- Foot and column of a bench robot arm of 600 mm reach. Coordinates: x rearwards from the shoulder axis, y across, z from the table.
- Table: M12 bolts at (±80, ±80); 8 mm pins at (-91, ±50).
- Shoulder drive: flange 168 mm, rim 10 thick, top at z = 334, spigot 116, twelve M5 on 154 from 15°. Its 60 mm square motor enters from above and hangs to z = 228.
- Underneath: plate 172 × 2, three M4 on 158 from 60°, carrying a battery 44 × 60.
- Tower at z = 334: M8 at (106, ±14), (170, ±52); 12 mm dowels at (140, ±74); leads pass at x 124 to 164, y ±40.
- Rear face x = 186: electronics housing 190 wide; M4 at y = 0, ±50, z = 5; M5 at z = 328.
- 5 mm setting pin at (-56, 70); M4 earth point at (125, -30).
- Loads: 343 N upwards at 600 mm; stops on the tower take 130 J in 8 mm, 92 mm from the axis.
- 800 a year, indoors.

The base needs a closed column, a room open to the rear and seats above, below and behind. At 800 a year that is a sand casting in A356, not a block milled hollow.

It is cast on its side and parts on the centre plane, with one core that comes out at the back. The foot's top therefore slopes 1.1° to both sides, and each M12 washer gets a flat milled land, 24 mm above the table.

The column is 66 mm in radius with 10 mm walls. Above about z = 231 the casting widens to carry the 168 mm flange on a ledge 16 mm thick, enough for the M5 threads. The deck under the tower is 12 mm, one and a half diameters of M8.

The press tips the base with 343 × 0.6 = 206 N m, or 1.3 kN on a pair of bolts 160 mm apart. A blow on the stops is far harder: 130 / 0.008 = 16 kN on average, or 1.5 kN m about the axis. Bolts and deck have still to be tested for it.

CAD program (build123d, mm):

```python
"""Base."""

import math
from build123d import *

CUT = Mode.SUBTRACT
CENTRE = [(0, 0)]
PITCH = {3: 0.5, 4: 0.7, 5: 0.8, 6: 1.0, 8: 1.25}
TAP_DRILL = {3: 2.5, 4: 3.3, 5: 4.2, 6: 5.0, 8: 6.8}
LEAD_IN = 0.5
TOWER_DOWEL_SLIP = 0.05
ROOF_R = 3  # inside the castings


def tan(angle):
    return math.tan(math.radians(angle))


def polar(r, angle, centre=(0, 0)):
    return (centre[0] + r * math.cos(math.radians(angle)), centre[1] + r * math.sin(math.radians(angle)))


def bolt_circle(d, count, first=0, centre=(0, 0)):
    return [polar(d / 2, first + 360 * k / count, centre) for k in range(count)]


def both_sides(*points):
    return [(x, side * y) for x, y in points for side in (1, -1)]


ZERO_PIN_D = 5
ZERO_PIN_DEPTH = 10
SHOULDER_ZERO = (-56, 70)
HALF_WIDTH, FOOT_FRONT, BASE_REAR, FOOT_T, FOOT_R, BASE_TOP = 100, 100, 186, 25, 15, 334
COLUMN_R, COLLAR_FRONT, WAIST_Z, COLLAR_Z, RECESS_X, BOX_X, RECESS_R = 66, 89, 231, 276, 87, 120, 26
COLLAR_BLEND, WAIST_BLEND = 10, 7
REAR_LIP, REAR_LIP_T, REAR_LIP_Z = 3, 3.5, (318, 328)  # the side walls reach over the electronics housing, and run out between these heights
BASE_WALL, BASE_FLOOR, LEDGE_Z, DECK_Z, DECK_X = 10, 20, 308, 322, 92
FOOT_SQUARE, FOOT_HOLE_D = 160, 14
LAND_Z, LAND_HALF, LAND_CORNER, LAND_MILL = 24, 12.5, 7, 8
FOOT_HOLES = both_sides((-FOOT_SQUARE / 2, FOOT_SQUARE / 2), (FOOT_SQUARE / 2, FOOT_SQUARE / 2))
LOCATOR_D, LOCATOR_DEPTH, LOCATOR_HOLE, LOCATOR_SLOT = 8, 6, (-91, -50), ((-91, 45), (-91, 55))
FLOOR_RECESS_D = 176
FLOOR_Z = 9
FLOOR_OPENING_D = 108
FLOOR_RELIEF, FLOOR_RELIEF_DEPTH = (-60, 60, -92, 92, 10), 5
FLOOR_SCREWS = bolt_circle(158, 3, 60)
DECK_OPENING = (124, 164, -40, 40, 12)
RAIL_SCREWS = [(y, 5) for y in (-50, 0, 50)]
LOCK_SCREW, REAR_THREAD = [(0, (DECK_Z + BASE_TOP) / 2)], {4: 11, 5: 13}
FLANGE_D = 168
FLANGE_RIM = 10
FLANGE_PILOT = 116
FLANGE_SCREWS = bolt_circle(154, 12, 15)
TOWER_SCREWS = both_sides((106, 14), (170, 52))
TOWER_DOWELS = both_sides((140, 74))
TOWER_DOWEL_D = 12
EARTH_STAR = (125, -30)


def outline(points, radii=0):
    """A polygon with rounded corners."""
    with BuildSketch() as sketch:
        Polygon(*points, align=None)
        for point, r in zip(points, radii if isinstance(radii, list) else [radii] * len(points)):
            if r:
                fillet(sketch.vertices().sort_by_distance((*point, 0))[0], r)
    return sketch.face()


def rect(x0, x1, y0, y1, r=0):
    return outline([(x0, y0), (x1, y0), (x1, y1), (x0, y1)], r)


def slot(a, b, width):
    with BuildSketch() as sketch:
        SlotCenterPoint(((a[0] + b[0]) / 2, (a[1] + b[1]) / 2), b, width)
    return sketch.face()


def prism(face, start, end, mode=Mode.ADD, plane=Plane.XY):
    """Extrudes a sketch from start to end along the plane's normal."""
    extrude(plane.offset(start).location * face, end - start, dir=plane.z_dir, mode=mode)


def turned(*profile, at=(0, 0), mode=Mode.ADD):
    """Revolves a half section of (diameter, z) points about an upright axis."""
    section = Face(Wire.make_polygon([(at[0] + d / 2, at[1], z) for d, z in profile]))
    revolve(section, Axis((*at, 0), (0, 0, 1)), mode=mode)


def rods(points, d, start, end, mode=Mode.ADD, plane=Plane.XY):
    with Locations(*[plane.location * Pos(x, y, (start + end) / 2) for x, y in points]):
        Cylinder(d / 2, abs(end - start), mode=mode)


def holes(points, d, start, end, plane=Plane.XY):
    rods(points, d, start, end, CUT, plane)


def tapped(points, m, start, end, plane=Plane.XY):
    """Blind tapped holes, drilled two pitches deeper."""
    holes(points, m, start, end, plane)
    holes(points, TAP_DRILL[m], start, end + math.copysign(2 * PITCH[m], end - start), plane)


def seat(d, mouth, floor, at=(0, 0)):
    """A bored seat with a lead-in at its mouth."""
    inward = math.copysign(LEAD_IN, floor - mouth)
    turned((0, mouth), (d + 2 * LEAD_IN, mouth), (d, mouth + inward), (d, floor), (0, floor), at=at, mode=CUT)


def d_plan(front, half, rear):
    """Round in front of the shoulder axis, square behind it."""
    with BuildSketch() as sketch:
        with BuildLine():
            EllipticalCenterArc((0, 0), front, half, start_angle=90, arc_size=180)
            Polyline((0, -half), (rear, -half), (rear, half), (0, half))
        make_face()
    return sketch.face()


def column(wall, bottom, top, rear):
    """The waisted column with its collar and the box behind it; with a wall, the room inside."""
    r, half, rise = COLUMN_R - wall, HALF_WIDTH - wall, wall / 3
    with BuildPart() as part:
        prism(d_plan(r, r, 1), bottom, WAIST_Z + rise)
        loft([Pos(0, 0, WAIST_Z + rise) * d_plan(r, r, 1), Pos(0, 0, COLLAR_Z + rise) * d_plan(COLLAR_FRONT - wall, half, 1)], ruled=True)
        prism(d_plan(COLLAR_FRONT - wall, half, 1), COLLAR_Z + rise, top)
        with BuildPart() as box:
            prism(rect(0, rear, -half, half), bottom, top)
            floor = outline([(-9, -20), (RECESS_X + rise, -20), (RECESS_X + rise, WAIST_Z + rise), (-9, WAIST_Z + rise)], [0, 0, 4, 0])
            mouth = outline([(-9, -20), (BOX_X + rise, -20), (BOX_X + rise, COLLAR_Z + rise), (-9, COLLAR_Z + rise)], [0, 0, RECESS_R, 0])
            for side in (1, -1):
                loft([Plane.XZ.offset(side * r) * floor, Plane.XZ.offset(side * half) * mouth], ruled=True, mode=CUT)
    return part.part


def recess_edges(part, x, y, z):
    """The edge that runs round the column at z, and down both sides at x."""
    def on_it(edge):
        ends = [edge @ 0, edge @ 0.5, edge @ 1]
        beside = all(abs(abs(p.Y) - y) < 0.01 and x - RECESS_R - 0.01 < p.X < x + 0.01 for p in ends)
        return all(abs(p.Z - z) < 0.01 for p in ends) or beside and BASE_FLOOR + 1 < ends[1].Z < z
    return part.edges().filter_by(on_it)


def base_skin(stock=0):
    """The casting's outside. It parts on y = 0, so the foot has draft toward both sides."""
    rear, crown = BASE_REAR + stock, HALF_WIDTH * tan(1.1)
    with BuildPart() as upper:
        add(column(0, BASE_FLOOR, BASE_TOP + stock, rear))
        fillet(recess_edges(upper, BOX_X, HALF_WIDTH, COLLAR_Z), COLLAR_BLEND)
        fillet(recess_edges(upper, RECESS_X, COLUMN_R, WAIST_Z), WAIST_BLEND)
    with BuildPart() as part:
        plan = [(-FOOT_FRONT + crown, -HALF_WIDTH), (rear, -HALF_WIDTH), (rear, HALF_WIDTH), (-FOOT_FRONT + crown, HALF_WIDTH), (-FOOT_FRONT, 0)]
        prism(outline(plan, [FOOT_R, 0, 0, FOOT_R, 0]), -stock, FOOT_T + crown)
        roof = [(-HALF_WIDTH, FOOT_T), (0, FOOT_T + crown), (HALF_WIDTH, FOOT_T), (HALF_WIDTH, 40), (-HALF_WIDTH, 40)]
        prism(outline(roof), -FOOT_FRONT, rear, CUT, Plane.YZ)
        add(upper.part)
    return part.part


def rear_lips():
    side = [(BASE_REAR, 0), (BASE_REAR + REAR_LIP, 0), (BASE_REAR + REAR_LIP, REAR_LIP_Z[0]), (BASE_REAR, REAR_LIP_Z[1])]
    with BuildPart() as part:
        for way in (1, -1):
            prism(outline(side), way * (HALF_WIDTH - REAR_LIP_T), way * HALF_WIDTH, plane=Plane.XZ)
    return part.part


def base_room(rear=BASE_REAR + 1):
    """The cored room, open to the rear."""
    with BuildPart() as part:
        add(column(BASE_WALL, BASE_FLOOR, DECK_Z, rear))
        prism(rect(-HALF_WIDTH, DECK_X, -HALF_WIDTH, HALF_WIDTH), LEDGE_Z, BASE_TOP, CUT)
        for z in (BASE_FLOOR, LEDGE_Z, DECK_Z):
            level = part.edges().filter_by(Plane.XY).filter_by_position(Axis.Z, z - 0.1, z + 0.1)
            fillet([edge for edge in level if edge.center().X < BASE_REAR and not edge.is_interior], ROOF_R)
    return part.part


def bolt_land(x, y):
    """Its edge as (x, y) points, from the foot's side round to the side again."""
    side, inner = math.copysign(1, y), abs(y) - LAND_HALF
    corners = [(-LAND_HALF, HALF_WIDTH + 2), (-LAND_HALF, inner), (LAND_HALF - LAND_CORNER, inner), (LAND_HALF, inner + LAND_CORNER), (LAND_HALF, HALF_WIDTH + 2)]
    return [(x + dx, side * out) for dx, out in corners]


with BuildPart() as part:
    add([base_skin(), rear_lips()])
    add(base_room(), mode=CUT)
    holes(CENTRE, FLOOR_OPENING_D, 0, BASE_FLOOR + 1)
    # Underside
    holes(CENTRE, FLOOR_RECESS_D, 0, FLOOR_Z)
    prism(rect(*FLOOR_RELIEF), 0, FLOOR_RELIEF_DEPTH, CUT)
    holes(FOOT_HOLES, FOOT_HOLE_D, 0, FOOT_T + 3)
    for at in FOOT_HOLES:
        (x0, _), _, *far_side = bolt_land(*at)
        z = LAND_Z + LAND_MILL / 2
        loft([Plane.XZ.offset(-y) * slot((x0, z), (x1, z), LAND_MILL) for x1, y in far_side], ruled=True, mode=CUT)
    holes([LOCATOR_HOLE], LOCATOR_D, 0, LOCATOR_DEPTH)
    prism(slot(*LOCATOR_SLOT, LOCATOR_D), 0, LOCATOR_DEPTH, CUT)
    tapped(FLOOR_SCREWS, 4, FLOOR_Z, FLOOR_Z + 10)
    # Top: the seat of the motor flange, and the way for the harness
    holes(CENTRE, FLANGE_D + 1, BASE_TOP, BASE_TOP - FLANGE_RIM)
    seat(FLANGE_PILOT, BASE_TOP - FLANGE_RIM, LEDGE_Z)
    tapped(FLANGE_SCREWS, 5, BASE_TOP - FLANGE_RIM, LEDGE_Z + 3)
    prism(rect(*DECK_OPENING), DECK_Z, BASE_TOP, CUT)
    holes(TOWER_SCREWS, 8, DECK_Z, BASE_TOP)
    holes(TOWER_DOWELS, TOWER_DOWEL_D + TOWER_DOWEL_SLIP, DECK_Z, BASE_TOP)
    holes([SHOULDER_ZERO], ZERO_PIN_D, BASE_TOP, BASE_TOP - ZERO_PIN_DEPTH)
    tapped([EARTH_STAR], 4, BASE_FLOOR, BASE_FLOOR - 9)
    # Rear: the M4 and M5 threads for the electronics housing
    tapped(RAIL_SCREWS, 4, BASE_REAR, BASE_REAR - REAR_THREAD[4], Plane.YZ)
    tapped(LOCK_SCREW, 5, BASE_REAR, BASE_REAR - REAR_THREAD[5], Plane.YZ)

result = part.part
```
